- Gives the thumb a clear step at the end of a pipette's measuring stroke, then yields 2 mm to blow out the last drop. 1 mm of stroke is 1 µL.
- Datum: the lower face of a fixed steel nut, z = 0, a ring from 8.5 to 11.5 mm across. The stop is pushed up against it.
- The plunger's foot, with an 8 mm flange on a 4.5 mm stem, comes down through the nut and must be met exactly at z = 0.
- Blow-out spring: 11.3 mm outside, 0.9 mm wire, 1.7 N/mm. It stands on a retainer at z = -12 and is 10.5 mm long with the stop up, which gives 8.5 N.
- The same retainer face ends the blow-out.
- A return spring, 5.6 mm outside, passes through the middle.
- Surrounding bore: 12.5 mm.
- Worst load: 35 N from the thumb.
- Autoclaved at 121 °C; 5,000 a year.

Where the foot lands decides the volume: 0.1 mm of wear would be 0.1 µL. The stop is therefore turned from stainless 303, which neither creeps nor rusts in the autoclave.

One flat face does both jobs. Its outer part rests on the nut, and its inner part catches the foot. The foot thus always lands level with the nut's face, whatever the flange's thickness.

The flange is 12 mm across, to cover the nut's ring and the spring, and runs in the bore with about 0.25 mm all round. The 6.4 mm hole passes the return spring and still leaves 0.8 mm under the foot's flange.

An 8.8 mm skirt centres the blow-out spring, whose inside is 9.5 mm. The skirt also ends the travel. The part is 10 mm long in a space of 12 mm, so it meets the retainer after 2 mm. Facing it to length sets the blow-out. Its end carries 35 N on about 21 mm², or 1.7 MPa.

The model, in build123d:

```python
"""Lower stop, flange up. Here z = 0 is the skirt's end; the face that meets the nut, the brief's datum, is at z = 10."""

from build123d import *

STOP_D, STOP_T, STOP_SKIRT, STOP_BORE, STOP_H = 12, 1.5, 8.8, 6.4, 10


def turned(*points):
    """A round solid from its half section, as (diameter, height)."""
    with BuildPart() as solid:
        with BuildSketch(Plane.XZ):
            Polygon(*[(d / 2, z) for d, z in points], align=None)
        revolve(axis=Axis.Z)
    return solid.part


with BuildPart() as stop:
    add(turned((0, 0), (STOP_SKIRT - 0.6, 0), (STOP_SKIRT, 0.3), (STOP_SKIRT, STOP_H - STOP_T), (STOP_D, STOP_H - STOP_T), (STOP_D, STOP_H), (0, STOP_H)))
    Hole(STOP_BORE / 2)

result = stop.part
```
